Users trim a pipette's volume against a small scale inside its handle. This piece closes the opening over that scale and lets it be read. Distances are from the pipette's axis, heights from the opening's centre.

- Opening: through the handle's PP wall, from 10.7 to 14.1 mm. It is 9.9 mm wide and 5.9 mm high at the outer skin, narrows 1° a side inward and has 1.5 mm corners.
- The skin there curves at about 13 mm radius; the palm must feel no step.
- A fixed tube stands behind, 9.68 mm in radius, with an opening 8 mm wide and 5 mm high over the scale, centred on the handle's.
- In view: a pointer's tip at -1 mm, the shorter ticks' ends at 0 and +1 mm, and the next tick 1.8 mm to each side.
- Fitted by hand from outside, after everything behind it is in place.
- Pressed by the hand, wiped with 70% ethanol, steamed at 121 °C for 20 minutes.
- Yearly need: 20,000.

Polycarbonate is clear and keeps its shape at 121 °C, though repeated steaming has to be tested. It is moulded in a polished tool.

The block has the opening's own taper, so it closes the gap all round as it goes in. Its outer face follows the skin. Its inner edge stands on the tube, so a pressing finger cannot drive it through.

Two barbs, 5 mm wide, stop it coming out. They stand 0.15 mm proud above and below, and snap in 0.15 mm past the wall's inner face. Their leading sides are ramped for pushing in by hand.

The back is hollow, which leaves a 1.4 mm face and side walls just over 1 mm thick. Plain walls above and below are too stiff to let barbs pass. A barb sits 2.3 mm from the face, so bending a 1.15 mm wall by 0.3 mm strains it by 1.5 x 1.15 x 0.3 / 2.3² = 10%, and polycarbonate stands about 4% once. So each barb has a tongue of its own: the wall is slit at both ends of the barb back to the face, and thinned between the slits from inside, to 0.6 mm at the face and 0.5 mm at the tip. With the barb only 0.15 mm proud, the strain is 1.5 x 0.6 x 0.15 / 2.3² = 2.6%, and about 8 N bends each tongue. The clear field is about 7.5 x 3.5 mm, and 4.7 mm high between the slits. It takes in the pointer's tip, the shorter ticks' ends and a tick on each side. The hollow and the slits widen inward, so their core draws straight out.

The model, in OpenSCAD:

```openscad
// Window.

$fn = 192;

DRAFT = 0.6;
SLOPE = tan(DRAFT);
LATCH_PLAY = 0.3;  // how far a snap can go past its catch
Z_WINDOW = 175;
Z_LEDGE = 119;
Z_ADJUSTER = 160;
ROOM_R = 10.1;
WINDOW_W = 10;
WINDOW_H = 6;
WINDOW_R = 13.2;
BACK_X = 0.9;
THREAD_L = 8;
TRIM_DOWN = 0.4;
Z_CHAMBER = Z_ADJUSTER + THREAD_L - TRIM_DOWN;
TUBE_R = 9.6;

function room_r(z) = ROOM_R + (z - Z_LEDGE) * SLOPE;

function tube_r(z) = TUBE_R + (z - Z_CHAMBER) * SLOPE;

// A strip, on +X, of a turned section.
module strip(width, points) {
    intersection() {
        rotate_extrude() polygon(points);
        translate([0, -width / 2, -250]) cube([25, width, 500]);
    }
}

// A rounded rectangle that runs out of the handle's back, and narrows inward by the taper.
module window_prism(width, height, taper = 0, corner = 0) {
    r = corner ? corner : height / 4;
    length = 10;
    hull()
        for (y = [-1, 1], z = [-1, 1])
            translate([16, y * (width / 2 - r), z * (height / 2 - r)])
                rotate([0, -90, 0])
                    cylinder(h = length, r1 = r, r2 = r - length * tan(taper));
}

wall = room_r(Z_WINDOW) - LATCH_PLAY / 2;
edge = WINDOW_H / 2;
slit_y = WINDOW_W / 4 + 0.3;  // middle of the slits beside each barb's tongue

module window() {
    difference() {
        intersection() {
            union() {
                window_prism(WINDOW_W, WINDOW_H, 1);
                // two barbs snap behind the handle's wall; the slits trim their ends
                strip(2 * slit_y, [
                    [wall - 0.9, 0.2 - edge],
                    [wall - 0.25, -edge - 0.05],
                    [wall - 0.03, -edge - 0.05],
                    [wall + 0.03, edge + 0.05],
                    [wall - 0.25, edge + 0.05],
                    [wall - 0.9, edge - 0.2]
                ]);
            }
            translate([BACK_X, 0, 0])
                cylinder(h = 20, r = WINDOW_R, center = true);
        }
        cylinder(h = 20, r1 = tube_r(Z_WINDOW - 10), r2 = tube_r(Z_WINDOW + 10), center = true);
        intersection() {
            union() {
                window_prism(WINDOW_W - 2.6, WINDOW_H - 2.6, -1);
                // thins the walls at the barbs to tongues, and slits them free
                window_prism(2 * slit_y, WINDOW_H - 1.4, -1, 0.2);
                for (s = [-1, 1])
                    translate([0, s * slit_y, 0])
                        window_prism(0.4, WINDOW_H + 2, -1, 0.2);
            }
            translate([BACK_X, 0, 0])
                cylinder(h = 20, r = WINDOW_R - 1.4, center = true);
        }
    }
}

window();
```
